- Closes a drawing robot from below and holds its battery and rear ball. Datum: table z 0, axle middle x, y 0, nose toward −y.
- Upper body: 101 mm wide, narrowing by 15° a side ahead of y −24, 2 mm wall, tail at y 122.5. Its edge is at z 22.5, rising behind y 50 to z 46 at y 120. Six 5.8 mm bosses end at z 54: (±34, −38), (±41, 33), (±41, 110), for 2.9 × 9.5 screws.
- Motors: underside z 23.8, x ±27.5 to ±47.5, y ±21.
- Battery: 68 × 37 × 18.6 mm, centred near y 65; its plug hangs at (29.5, 66.2), down to z 45.
- Battery door: 87.6 × 40.2 × 1.8 mm, M3 screw at y 39.5 in a 5.8 mm boss up to z 27.8, two 7 mm tabs at x ±24.
- Ball holder: face z 21.8 with a 16.2 mm bore to centre it, screws at (±16.5, 105.5), 30 N upward.
- The marker crosses the floor near y −10 in a 14.2 mm sleeve, which leans about 22° to 30° toward the nose as it rocks.
- Nose panel: back at y −62.9; against a low ledge it pushes 50 N rearward on the floor's front edge. A sensor board behind it, 45 mm wide with its rear face at y −55.3, reaches down to z 18.8.
- Motor heat needs air; 20,000 a year.

Low motors above and a battery that must come out below set the shape. It is moulded in ABS with a 1.8 mm floor, whose inner face at z 23.6 just clears the motors.

Six hollow towers reach up to the body's bosses. Their 6.4 mm wells let the screw heads sit at z 52, so 9.5 mm screws suffice although the joint is 32 mm above the floor. A shallow socket on each tower centres the boss.

The battery bay is 86 mm wide, which leaves space beside the pack for its folded lead. A 24 × 36.6 mm window in the bay's roof gives fingers access to the plug. The door lies flush in a recess, with slots for its tabs and a seat for a threaded insert.

Twelve slots, 2 × 26 mm, feed air behind the motors. A 19 × 24 mm slot passes the marker, and a pocket at the front, with its floor at z 18.6, clears the sensor board.

CAD program (FreeCAD, mm):

```python
"""Base."""

import math
import FreeCAD as App
import Part
from FreeCAD import Vector

DRAFT = 1
WALL = 2
THIN = 1.8  # wall of the smaller mouldings
RIB = 1.2
ROOT_R = 0.6  # in inside corners
GAP = 0.2  # between mouldings
PLAY = 0.3  # on each side of a moulded sliding fit
HEM_Z, HALF_W, TAIL_Y, EDGE_R = 22.5, 50.5, 122.5, 7
WAIST_Y, WAIST_R, NOSE_TAPER = -24, 60, 15
SWEEP = [(50, HEM_Z, 8), (70, 33.5, 30), (120, 46, 6)]  # the hem rises over the blue base: y, z, blend radius
BOSS_D, PILOT_D, CLEAR_D = 5.8, 2.3, 3.2  # for 2.9 thread-forming screws
CASE_SCREWS = [(side * x, y) for x, y in ((34, -38), (41, 33), (41, 110)) for side in (-1, 1)]
CASE_JOINT_Z = 54
PANEL_FACE_Y = -64.7
PANEL_BACK_Y = PANEL_FACE_Y + THIN
CHIN_W, CHIN_Y, CHIN_Z, CHIN_T = 48.4, -53.6, 17.3, 1.3
FLOOR_Z, FLOOR_R, TUB_R = 21.8, 2, 3
DECK_Z = FLOOR_Z + THIN
BASE_FRONT = [(32.5, PANEL_BACK_Y + GAP), (44, -52)]  # cut front corners
TUB_Y, TUB_T, LIP_T, LIP_Z = 53, 2.3, 1.4, 27
WELL_D, TOWER_WALL, SEAT_T, SPIGOT_DEEP = 6.4, 1.5, 2, 1  # screw towers
STAYS = [(-1, 0, 94), (1, 0, 94), (0, -32, 0), (0, 32, 0)]  # ribs that line the wall up with the shell: side, x, y
VENTS, VENT_X, VENT_Y, VENT_PITCH, VENT_W, VENT_L = 3, 20.5, 15, 4, 2, 26  # 610 mm2 of open floor behind the motors' backs
PEN_SLOT_Y, PEN_SLOT = -10, (19, 24)
BAY_Y, BAY_W, BAY_L, BAY_TOP, REBATE = 65.2, 86, 38.6, 44.3, 1
PLUG_WINDOW = (24, 36.6)  # a finger's room on each side of the battery plug
DOOR_SCREW_Y = 39.5
DOOR_EAR_D = 10
TAB_X = 24
TAB_W = 7
INSERT_D, INSERT_L = 4, 4
CAPTIVE_L = 10
DOOR_BOSS_D, INSERT_Z = 6, FLOOR_Z + CAPTIVE_L - INSERT_L
BALL_Y = 105.5
CUP_EAR_X = 16.5
SEAT_BORE_R = 8.1
MOTOR_S = 42.3
BATTERY_SOCKET = (29.5, 66.2)


def tan(degrees):
    return math.tan(math.radians(degrees))


def row(count, pitch):
    return [(k - (count - 1) / 2) * pitch for k in range(count)]


def at(shape, points):
    """Copies of a shape at (x, y) points."""
    return [shape.translated(Vector(x, y, 0)) for x, y in points]


def rounded(corners):
    """A closed wire through (point, radius) corners."""
    bends = []
    for k, (point, radius) in enumerate(corners):
        if not radius:
            bends.append((point, None, point))
            continue
        u = (corners[k - 1][0] - point).normalize()
        v = (corners[(k + 1) % len(corners)][0] - point).normalize()
        half = u.getAngle(v) / 2
        reach = radius / math.tan(half)
        middle = point + (u + v).normalize() * (radius / math.sin(half) - radius)
        bends.append((point + u * reach, middle, point + v * reach))
    edges = []
    for k, (start, middle, end) in enumerate(bends):
        if middle is not None:
            edges.append(Part.Arc(start, middle, end).toShape())
        edges.append(Part.LineSegment(end, bends[(k + 1) % len(bends)][0]).toShape())
    return Part.Wire(edges)


def rectangle(width, length, z, radius=0.0):
    x, y = width / 2, length / 2
    return rounded([(Vector(a, b, z), radius) for a, b in ((-x, -y), (x, -y), (x, y), (-x, y))])


def slot(width, length, x, y, z, height):
    """A round-ended prism, long in y, centred on (x, y)."""
    r = width / 2
    s = length / 2 - r
    a, b = Vector(x + r, y - s, z), Vector(x + r, y + s, z)
    c, d = Vector(x - r, y + s, z), Vector(x - r, y - s, z)
    outline = Part.Wire([
        Part.LineSegment(a, b).toShape(),
        Part.Arc(b, Vector(x, y + s + r, z), c).toShape(),
        Part.LineSegment(c, d).toShape(),
        Part.Arc(d, Vector(x, y - s - r, z), a).toShape(),
    ])
    return Part.Face(outline).extrude(Vector(0, 0, height))


def turned(outline):
    """A solid of revolution about z through (radius, z) points."""
    points = [Vector(r, 0, z) for r, z in outline]
    face = Part.Face(Part.makePolygon(points + points[:1]))
    return face.revolve(Vector(0, 0, 0), Vector(0, 0, 1), 360)


def block(width, length, z0, z1, radius=0.0, draft=DRAFT):
    """A drafted block that is width x length at z0 and narrows toward z1."""
    less = abs(z1 - z0) * tan(draft)
    low = rectangle(width, length, z0, radius)
    high = rectangle(width - 2 * less, length - 2 * less, z1, radius - less if radius else 0)
    return Part.makeLoft([low, high], True, True)


def post(diameter, z0, z1, draft=DRAFT):
    """A round boss or pin of that diameter at z0, which widens toward z1."""
    return turned([(0, z0), (diameter / 2, z0), (diameter / 2 + abs(z1 - z0) * tan(draft), z1), (0, z1)])


def boss(diameter, z0, z1):
    """A drafted boss of that diameter at its top z0, blended into the floor at z1."""
    foot = diameter / 2 + (z0 - z1) * tan(DRAFT)
    section = rounded([
        (Vector(0, 0, z1 - 0.2), 0),
        (Vector(foot + 1, 0, z1 - 0.2), 0),
        (Vector(foot + 1, 0, z1), 0),
        (Vector(foot, 0, z1), ROOT_R),
        (Vector(diameter / 2, 0, z0), 0),
        (Vector(0, 0, z0), 0),
    ])
    return Part.Face(section).revolve(Vector(0, 0, 0), Vector(0, 0, 1), 360)


def pilot_hole(diameter, z0, z1):
    """A cored hole for a thread-forming screw that enters at z0, with its lead-in."""
    lead = math.copysign(0.4, z1 - z0)
    return turned([(0, z0), (diameter / 2 + 0.3, z0), (diameter / 2, z0 + lead), (diameter / 2 - abs(z1 - z0) * tan(0.55), z1), (0, z1)])


def half_width(z):
    """Half the body's width at height z."""
    return HALF_W - (z - HEM_Z) * tan(DRAFT)


def under_hem(drop=0.0):
    """All that lies below the shell's lower edge."""
    side = [(-150, -50, 0), (200, -50, 0), (200, SWEEP[-1][1] - drop, 0)]
    side += [(y, z - drop, radius) for y, z, radius in SWEEP[::-1]]
    side += [(-150, HEM_Z - drop, 0)]
    outline = rounded([(Vector(-120, y, z), radius) for y, z, radius in side])
    return Part.Face(outline).extrude(Vector(240, 0, 0))


def tray_outline(inset, z, rear):
    """The part of the base that lies inside the shell's hem."""
    (x0, y0), (x1, y1) = BASE_FRONT
    shell = WALL + GAP + inset
    waist_x, waist_y = half_width(FLOOR_Z) - shell, WAIST_Y + shell * tan(NOSE_TAPER / 2)
    cut, nose = math.atan2(y1 - y0, x1 - x0), math.radians(NOSE_TAPER)
    front_x, front_y = x0 - inset * math.tan(cut / 2), y0 + inset
    # the cut corner runs until it meets the side of the nose
    run = (math.cos(nose) * (waist_x - front_x) - math.sin(nose) * (waist_y - front_y)) / math.cos(nose + cut)
    right = [
        (front_x, front_y, 0),
        (front_x + run * math.cos(cut), front_y + run * math.sin(cut), 0),
        (waist_x, waist_y, WAIST_R - shell),
        (waist_x, rear - inset, 0),
    ]
    left = [(-x, y, radius) for x, y, radius in right[::-1]]
    return rounded([(Vector(x, y, z), radius) for x, y, radius in right + left])


def tub_outline(inset, z):
    """The part of the base that shows under the tail."""
    w = half_width(FLOOR_Z)
    x, front, tail = w - inset, TUB_Y + inset, TAIL_Y + w - HALF_W - inset
    return rounded([
        (Vector(-x, front, z), 0),
        (Vector(x, front, z), 0),
        (Vector(x, tail, z), EDGE_R - inset),
        (Vector(-x, tail, z), EDGE_R - inset),
    ])


def drafted(outline, inset, z, height, taper, *rear):
    """A solid that rises from an outline at z and narrows by the taper."""
    return Part.makeLoft([outline(inset, z, *rear), outline(inset + height * tan(taper), z + height, *rear)], True, True)


def door_plate(grow, z, height):
    """The battery door's outline as a plate."""
    plate = Part.Face(rectangle(BAY_W + 2 * (REBATE + grow), BAY_L + 2 * (REBATE + grow), z, 2.5 + grow))
    plate = plate.extrude(Vector(0, 0, height)).translated(Vector(0, BAY_Y, 0))
    ear_w = DOOR_EAR_D + 2 * grow
    ear = slot(ear_w, DOOR_EAR_D + ear_w, 0, DOOR_SCREW_Y + DOOR_EAR_D / 2, z, height)
    return plate.fuse(ear).removeSplitter()


def chin_pocket():
    """Room for the ranger's lower edge, open toward the front panel."""
    pocket = block(CHIN_W - 2 * CHIN_T, 12, CHIN_Z + CHIN_T, LIP_Z + 1, draft=-DRAFT)
    return pocket.translated(Vector(0, CHIN_Y - CHIN_T - 6, 0))


def tab_slots():
    """Slots in the battery bay's rear wall for the door's tabs"""
    tab = block(TAB_W + 1, 4.4, DECK_Z, BAY_TOP + THIN + 1, draft=-DRAFT)
    return at(tab, [(side * TAB_X, BAY_Y + BAY_L / 2 + 1.3) for side in (-1, 1)])


tub = drafted(tub_outline, 0, FLOOR_Z, 30, DRAFT)
tub = tub.makeFillet(TUB_R, [e for e in tub.Edges if e.CenterOfMass.z < FLOOR_Z + 0.01 and e.CenterOfMass.y > TUB_Y + 1])
tub = tub.common(under_hem(GAP))

base = drafted(tray_outline, 0, FLOOR_Z, LIP_Z - FLOOR_Z, DRAFT, TUB_Y + 4)
base = base.makeFillet(FLOOR_R, [
    e for e in base.Edges
    if e.CenterOfMass.z < FLOOR_Z + 0.01 and BASE_FRONT[0][1] + 0.1 < e.CenterOfMass.y < TUB_Y
])
base = base.fuse(tub).removeSplitter()
base = base.cut(drafted(tray_outline, LIP_T, DECK_Z, 6, -DRAFT, TUB_Y + 8))
base = base.cut(drafted(tub_outline, TUB_T, DECK_Z, 30, -DRAFT))
base = base.cut(block(2 * HALF_W, MOTOR_S + 2, DECK_Z, LIP_Z + 1, draft=-5))  # the lip stops at the motors
base = base.removeSplitter()

chin = block(CHIN_W, 20, CHIN_Z, DECK_Z, draft=-DRAFT).translated(Vector(0, CHIN_Y - 10, 0))
chin = chin.makeFillet(1.5, [e for e in chin.Edges if e.CenterOfMass.z < DECK_Z - 1])
chin = chin.cut(Part.makeBox(100, 20, 20, Vector(-50, BASE_FRONT[0][1] - 20, 10)))
base = base.fuse(chin).removeSplitter()
base = base.cut(chin_pocket())

# everything from here on lies inside or underneath
stays = []
for side, x, y in STAYS:
    top = 38.5 if side else SWEEP[-1][1] - 1
    foot = Vector(side * HALF_W, y, 0) if side else Vector(x, TAIL_Y, 0)
    for rib in (
        block(RIB + 0.4, 3.6, DECK_Z, top, draft=0.6).translated(Vector(0, -3.2, 0)),
        block(RIB + 0.5, 3.7, DECK_Z, top + 5, draft=0.6).translated(Vector(0, -4.2, 0)),
    ):
        stays.append(rib.rotated(Vector(0, 0, 0), Vector(0, 0, 1), -90 * side).translated(foot))
base = base.fuse(stays).removeSplitter()

tower_top, well_top = CASE_JOINT_Z + SPIGOT_DEEP, CASE_JOINT_Z - SEAT_T
base = base.fuse(at(boss(WELL_D + 2 * TOWER_WALL, tower_top, DECK_Z), CASE_SCREWS)).removeSplitter()
base = base.cut(at(post(WELL_D, well_top, FLOOR_Z), CASE_SCREWS))
base = base.cut(at(post(CLEAR_D, well_top, CASE_JOINT_Z, 0), CASE_SCREWS))
base = base.cut(at(post(BOSS_D + GAP, CASE_JOINT_Z, tower_top, 12), CASE_SCREWS))

bay = block(BAY_W + 2 * THIN, BAY_L + 2 * THIN, DECK_Z, BAY_TOP + THIN, 1.5 + THIN)
base = base.fuse(bay.translated(Vector(0, BAY_Y, 0))).removeSplitter()
base = base.fuse(door_plate(THIN, DECK_Z, 1.6)).removeSplitter()

door_screw = [(0, DOOR_SCREW_Y)]
base = base.fuse(at(post(DOOR_BOSS_D + 2 * (PLAY + TOWER_WALL), INSERT_Z + THIN, DECK_Z), door_screw))
base = base.fuse(at(post(2 * INSERT_D - 0.4, INSERT_Z + INSERT_L + 3.5, INSERT_Z + THIN), door_screw)).removeSplitter()
base = base.cut(at(post(DOOR_BOSS_D + 2 * PLAY, INSERT_Z, DECK_Z, 4), door_screw))
base = base.cut(at(post(INSERT_D, INSERT_Z, INSERT_Z + INSERT_L + 2, 0), door_screw))

base = base.cut(door_plate(0, FLOOR_Z, THIN))
base = base.cut(block(BAY_W, BAY_L, DECK_Z, BAY_TOP, 1.5).translated(Vector(0, BAY_Y, 0)))
base = base.cut(block(*PLUG_WINDOW, BAY_TOP, BAY_TOP + THIN, 1.5).translated(Vector(BATTERY_SOCKET[0], BAY_Y, 0)))
base = base.cut(tab_slots())

cup_ears = [(x, BALL_Y) for x in row(2, 2 * CUP_EAR_X)]
base = base.fuse(at(boss(BOSS_D, FLOOR_Z + 10, DECK_Z), cup_ears)).removeSplitter()
base = base.cut(at(pilot_hole(PILOT_D, FLOOR_Z, FLOOR_Z + 8.5), cup_ears))

# spigot for the ball's seat
spigot = turned([(SEAT_BORE_R - 1.3, FLOOR_Z), (SEAT_BORE_R - 1.2, FLOOR_Z - 1.2), (SEAT_BORE_R - 0.35, FLOOR_Z - 1.2), (SEAT_BORE_R - 0.1, FLOOR_Z)])
base = base.fuse(spigot.translated(Vector(0, BALL_Y, 0))).removeSplitter()

openings = [slot(*PEN_SLOT, 0, PEN_SLOT_Y, FLOOR_Z, THIN)]
for x in row(2, 2 * VENT_X):
    for y in row(2, 2 * VENT_Y):
        for step in row(VENTS, VENT_PITCH):
            openings.append(slot(VENT_W, VENT_L, x + step, y, FLOOR_Z, THIN))
base = base.cut(openings)

result = base.removeSplitter()
Part.show(result)
```
